An inspection robot for poultry houses has two sprung wheel arms. Each swings about one cross pin, and a second, identical pin limits its travel. Design the pin.

- It spans two 6 mm steel plates, 84 mm apart face to face, through reamed 12 mm holes.
- The outer plate's hole has a 90 degree countersink, 18 mm across at the face. A cover sheet lies flat on that face, so nothing may stand proud.
- Between the plates it carries either two plain bushes of 12 mm bore or a rubber tube of 12 mm bore.
- Load: up to 800 N across the pin, anywhere between the plates. While a jack screw on the arm holds the wheel off the floor, the pivot pin takes up to 2200 N, nearly all of it through the inner bush, whose middle is 8 mm from the inner plate. The arm swings about 6 degrees each way.
- It goes in from outside and must come out again for repair.
- The air is damp and holds ammonia.
- 400 a year.

The pin has to sit flush or lower outside, run in plain bushes and come out with hand tools. A countersunk head at one end and a circlip groove at the other do that without a thread.

Stainless steel 303 turns freely and needs no coating that the bushes would wear off. The shank is 11.95 mm, a sliding fit in the 12 mm holes. With 800 N at mid-span, plate centres 90 mm apart give 18 N m; over a section modulus of 168 mm³ that is 107 MPa, well inside what the steel bears. With the wheel jacked up, 2200 N at 11 mm from the inner plate's centre give 21 N m and 126 MPa, still below the 190 MPa at which annealed 303 may start to yield.

The head is a 45 degree cone to 15.95 mm, whose face lies 1 mm under the plate's when it is pushed home in the countersink. The groove, 11.5 mm across and 1.1 mm wide, starts 0.5 mm past the inner plate. It lies outside the loaded span, where it does not weaken the pin. But with a 1 mm circlip in it the pin can slide 0.6 mm outward, and a flush head would then stand proud and press on the cover. This head's face stays 0.4 mm under the plate's even when the pin has slid out, and that also allows for welded plates that stand a few tenths closer together. The tip is tapered to find the second plate's hole.

The model, in build123d:

```python
"""Pivot pin."""

from build123d import *

HALF = 260
SKIRT_T = 1.5
FRAME_T = 6
WALL_X = HALF - SKIRT_T
PIN_D = 12
LUG_X = 168.5
PIN_SINK = 3


def outline(plane, points):
    """A sketch through corners (u, v), or (u, v, radius) where they are rounded."""
    with BuildSketch(plane) as sketch:
        with BuildLine():
            Polyline(*[p[:2] for p in points], close=True)
        make_face()
        for p in points:
            if len(p) > 2:
                fillet(sketch.vertices().sort_by_distance(p[:2])[0], p[2])
    return sketch.sketch


def turn(profile):
    """Revolves a half section of (diameter, z) about z."""
    revolve(outline(Plane.XZ, [(d / 2, z) for d, z in profile]), Axis.Z)


PIN_L = WALL_X - LUG_X + FRAME_T
PIN_OUT, PIN_GROOVE = [(PIN_D - 1, -PIN_L - 4.5), (PIN_D - 0.05, -PIN_L - 4), (PIN_D - 0.05, -PIN_SINK), (PIN_D + 3.95, 2 - PIN_SINK)], (11.5, -PIN_L - 1.6, -PIN_L - 0.5)  # the head ends 1 under the plate's face, since the pin can slide 0.6 outward


def bore(d, outside):
    return [(d, outside[0][1]), (d, outside[-1][1])]


def lathe(outside, inside=None, *grooves):
    """A turned piece from its outer and inner lines, less grooves (bottom diameter, from, to) that are outside."""
    turn(outside + (inside or bore(0, outside))[::-1])
    for d, a, b in grooves:
        revolve(outline(Plane.XZ, [(d / 2, a), (d, a), (d, b), (d / 2, b)]), Axis.Z, mode=Mode.SUBTRACT)


with BuildPart() as pin:
    lathe(PIN_OUT, None, PIN_GROOVE)

result = pin.part
```
